Twelve M5 class 12.9 screws with 8.5 mm heads, on a 72 mm circle, bolt a robot's cast aluminium turret to the reducer that turns it, at up to 304 N m. Design the part that lies under their heads, in a round recess 84 mm across whose floor has a 52 mm hole in the middle. A cable bundle 22 mm thick rises on the axis through that hole and must be tied to the same part just above the floor, with a tie 3.6 mm wide, because it twists by 168° either way below. The only way in is an opening 80 mm wide and 202 mm long in the turret's back. The space is closed and dry, and 1,200 are needed a year.

A 12.9 screw at about 9.6 kN would press its head into the aluminium at 290 MPa, over only 33 mm². A steel ring 2 mm thick spreads that to roughly 100 MPa. One ring also replaces twelve loose washers that would have to be placed through a narrow opening.

It is 83 mm outside with a 60 mm bore and drops into the 84 mm recess. A full ring would not pass the 80 mm opening lying flat, so two flats bring it down to 79 mm. The screw heads still lie wholly on steel there.

The cable support is a tongue of the same sheet, 13 mm wide, that runs inward and is bent up to 20 mm. Its face stands 11 mm from the axis, so the 22 mm bundle rests against it and stays central. A 9 mm waist, 4.6 mm long and 13 mm up, keeps the tie from sliding.

S235 is laser cut, bent once and zinc plated.

CAD program (FreeCAD, mm):

```python
"""J1 washer ring."""

import math
import FreeCAD as App
import Part
from FreeCAD import Vector


def ring(d, n, start=0):
    """n points on a bolt circle."""
    return [Vector(d / 2 * math.cos(math.radians(start + 360 * k / n)), d / 2 * math.sin(math.radians(start + 360 * k / n)), 0) for k in range(n)]


CLEAR = {3: 3.4, 4: 4.5, 5: 5.5, 6: 6.6, 8: 9, 10: 11}
GEAR_1 = (72, 12, 5)  # hollow unit, size 32: out_pcd, out_n, out_screw


def out_screws(gear):
    out_pcd, out_n, _ = gear
    return ring(out_pcd, out_n, 180 / out_n)


RING_1 = (83, 60, 2)
RING_1_FLATS = 79
TONGUE_1 = (13, 9, 2, 11, 20, 13)  # width, waist, t, face, leg, tie
WAIST_L = 4.6
SADDLE_BEND = 1.5


def window(corner, size, r):
    """A cutter along y with rounded corners."""
    box = Part.makeBox(*size, corner)
    return box.makeFillet(r, [e for e in box.Edges if e.BoundBox.YLength > size[1] / 2])


def washer_ring(size, screws, m):
    d, bore, t = size
    hole = Part.makeCylinder(bore / 2, t)
    hole.rotate(Vector(0, 0, 0), Vector(0, 0, 1), 90)  # seam on the tongue's side
    holes = [hole] + [Part.makeCylinder(CLEAR[m] / 2, t, p) for p in screws]
    return Part.makeCylinder(d / 2, t).cut(holes)


def tongue(size, root):
    """A strip that runs from y = root to its bend and stands up there; its waist keeps a cable tie."""
    width, waist, t, face, leg, tie = size
    x = -width / 2
    inner, outer = SADDLE_BEND * t - t / 2, SADDLE_BEND * t + t / 2
    cy, cz = face + outer, outer  # centre of the bend
    c45 = math.cos(math.radians(45))

    def bend(r):
        return Part.Arc(Vector(x, cy - r, cz), Vector(x, cy - r * c45, cz - r * c45), Vector(x, cy, cz - r)).toShape()

    outline = Part.Wire([
        bend(outer),
        Part.makePolygon([Vector(x, cy, 0), Vector(x, root, 0), Vector(x, root, t), Vector(x, cy, t)]).Edges[0],
        Part.LineSegment(Vector(x, root, 0), Vector(x, root, t)).toShape(),
        Part.LineSegment(Vector(x, root, t), Vector(x, cy, t)).toShape(),
        bend(inner),
        Part.LineSegment(Vector(x, face + t, cz), Vector(x, face + t, leg)).toShape(),
        Part.LineSegment(Vector(x, face + t, leg), Vector(x, face, leg)).toShape(),
        Part.LineSegment(Vector(x, face, leg), Vector(x, face, cz)).toShape(),
    ])
    strip = Part.Face(outline).extrude(Vector(width, 0, 0))
    for side in (-1, 1):
        corner = Vector(side * width / 2 - (width - waist) / 2, face, tie - WAIST_L / 2)
        strip = strip.cut(window(corner, (width - waist, t, WAIST_L), 0.5))
    return strip


def j1_ring_blank():
    """Its flats let it through the turret's opening."""
    d, _, t = RING_1
    blank = washer_ring(RING_1, out_screws(GEAR_1), GEAR_1[2])
    return blank.common(Part.makeBox(RING_1_FLATS, 2 * d, t, Vector(-RING_1_FLATS / 2, -d, 0)))


result = j1_ring_blank().fuse(tongue(TONGUE_1, RING_1[1] / 2 + 1)).removeSplitter()
Part.show(result)
```
